Racks of up to 600 kg rest on the turning top plate of a transport robot. Design that plate; 300 a year.

- It stands on a ring of 350 mm inside and 410 mm outside diameter, 251 mm above the floor. Eight M8 screws, from above, lie on a 380 mm circle at 22.5° and every 45° on. Two 8 mm dowels stand 10 mm out of the ring, on the same circle at 45° and 225°.
- Racks have their underside at 300 mm. With a 5 mm rubber pad on the plate, at least 20 mm must stay free.
- A rack may bear on two lines only, 400 mm ahead of and behind the centre, with 4.6 kN on one of them.
- At the centre, a ring 229.8 mm across and 12 mm thick lies flush, on four M4 screws from below on a 208 mm circle. A camera looks through it.
- Four M12 lifting points are wanted.
- It turns all round and must stay within a 475 mm radius. Two people lift it off for service.

The height allows 24 mm of plate; I take 20 mm. In steel that would weigh about 73 kg. Aluminium 6061-T6 brings it to 25 kg, and pockets milled 15 mm deep from below take off another 9 kg, so two people can lift it.

The pockets leave a 5 mm skin and 14 mm ribs. The land over the support ring stays solid, and so do spokes toward the corners. The weakest section lies about 310 mm from the centre: 4.6 kN × 90 mm over some 8,000 mm³ gives 52 MPa.

The plan is a disc of 430 mm radius cut to 600 mm width, so the ends keep the same reach at every angle. The outline is laser-cut, then pocketed on a router and drilled in a jig. The M8 heads are countersunk, to lie under the rack. The centre has a 230 mm recess with a ledge for the ring. Outer edges are chamfered by 1 mm, because hands grip them from below.

The model, in CadQuery:

```python
"""Deck. z = 0 is its underside, 251 mm above the floor; ahead is -y, and angles run from +x toward +y."""

import math
import cadquery as cq

DECK_T = 20
DECK_R = 430
DECK_W = 600
DECK_CORNER = 45
DECK_CIRCLE = 380
RING_D = 230
RING_T, RING_LEDGE_D, RING_CIRCLE = 12, 190, 208
POCKET_R0, POCKET_R1, POCKET_PITCH, POCKET_RIB, POCKET_DEEP, POCKET_CORNER = 226, 414, 28, 14, 15, 12  # under the deck
SIDE_POCKETS, HUB_POCKETS = (POCKET_R0, 284, 32), (126, 168, 45)  # inner and outer radius, and pitch
DECK_DOWEL_DEEP = 12
DECK_EDGE = 1
CLEAR = {3: 3.4, 4: 4.5, 5: 5.5, 6: 6.6, 8: 9, 10: 11}
SIDES = (-1, 1)


def ring_of(circle, count, start=0, about=(0, 0)):
    """Points spaced evenly on a bolt circle."""
    turns = [math.radians(start + 360 * k / count) for k in range(count)]
    return [(about[0] + circle / 2 * math.cos(a), about[1] + circle / 2 * math.sin(a)) for a in turns]


DECK_SCREWS, DECK_EYES, DECK_DOWELS = ring_of(DECK_CIRCLE, 8, 22.5), ring_of(DECK_CIRCLE, 4), ring_of(DECK_CIRCLE, 2, 45)
RING_SCREWS = ring_of(RING_CIRCLE, 4, 45)

UNDER = cq.Workplane("XY")
TOP = cq.Workplane("XY", origin=(0, 0, DECK_T))


def deck_blank():
    """A round plate with two flat sides and round corners."""
    x = DECK_W / 2
    y = math.sqrt(DECK_R**2 - x**2)
    return (
        cq.Workplane("XY")
        .moveTo(x, -y)
        .lineTo(x, y)
        .threePointArc((0, DECK_R), (-x, y))
        .lineTo(-x, -y)
        .threePointArc((0, -DECK_R), (x, -y))
        .close()
        .extrude(DECK_T)
        .edges("|Z")
        .fillet(DECK_CORNER)
    )


POCKETS = {  # each size of pocket, and the angles at which it stands; solid spokes are left toward the corners
    (POCKET_R0, POCKET_R1, POCKET_PITCH): [end + k * POCKET_PITCH for end in (90, 270) for k in (-1, 0, 1)],
    SIDE_POCKETS: [side + k * SIDE_POCKETS[2] / 2 for side in (0, 180) for k in SIDES],
    HUB_POCKETS: list(range(0, 360, HUB_POCKETS[2])),
}


def deck_pocket(inner, outer, pitch):
    """One lightening pocket, on +x."""
    half, rib = math.radians(pitch / 2), POCKET_RIB / 2
    a, b = half - math.asin(rib / inner), half - math.asin(rib / outer)
    x0, y0 = inner * math.cos(a), inner * math.sin(a)
    x1, y1 = outer * math.cos(b), outer * math.sin(b)
    return (
        cq.Workplane("XY")
        .moveTo(x0, -y0)
        .threePointArc((inner, 0), (x0, y0))
        .lineTo(x1, y1)
        .threePointArc((outer, 0), (x1, -y1))
        .close()
        .extrude(POCKET_DEEP)
        .edges("|Z")
        .fillet(POCKET_CORNER)
    )


deck = deck_blank().faces(">Z").edges().chamfer(DECK_EDGE)
deck = deck.copyWorkplane(TOP).pushPoints([(0, 0)]).hole(RING_LEDGE_D)

for sizes, turns in POCKETS.items():
    pocket = deck_pocket(*sizes)
    for turn in turns:
        deck = deck.cut(pocket.rotate((0, 0, 0), (0, 0, 1), turn))

deck = deck.faces("<Z").edges().chamfer(DECK_EDGE)  # a hand grips the deck from below

deck = (
    deck.copyWorkplane(TOP)
    .pushPoints([(0, 0)])
    .hole(RING_D, RING_T)
    .pushPoints(RING_SCREWS)
    .hole(CLEAR[4])
    .pushPoints(DECK_SCREWS)
    .cskHole(CLEAR[8], 2.24 * 8, 90)  # seats for ISO 10642 heads
    .pushPoints(DECK_EYES)
    .hole(12)  # M12 for lifting eyes
    .copyWorkplane(UNDER)
    .pushPoints(DECK_DOWELS)
    .circle(8 / 2)
    .cutBlind(DECK_DOWEL_DEEP)
)

result = deck
```
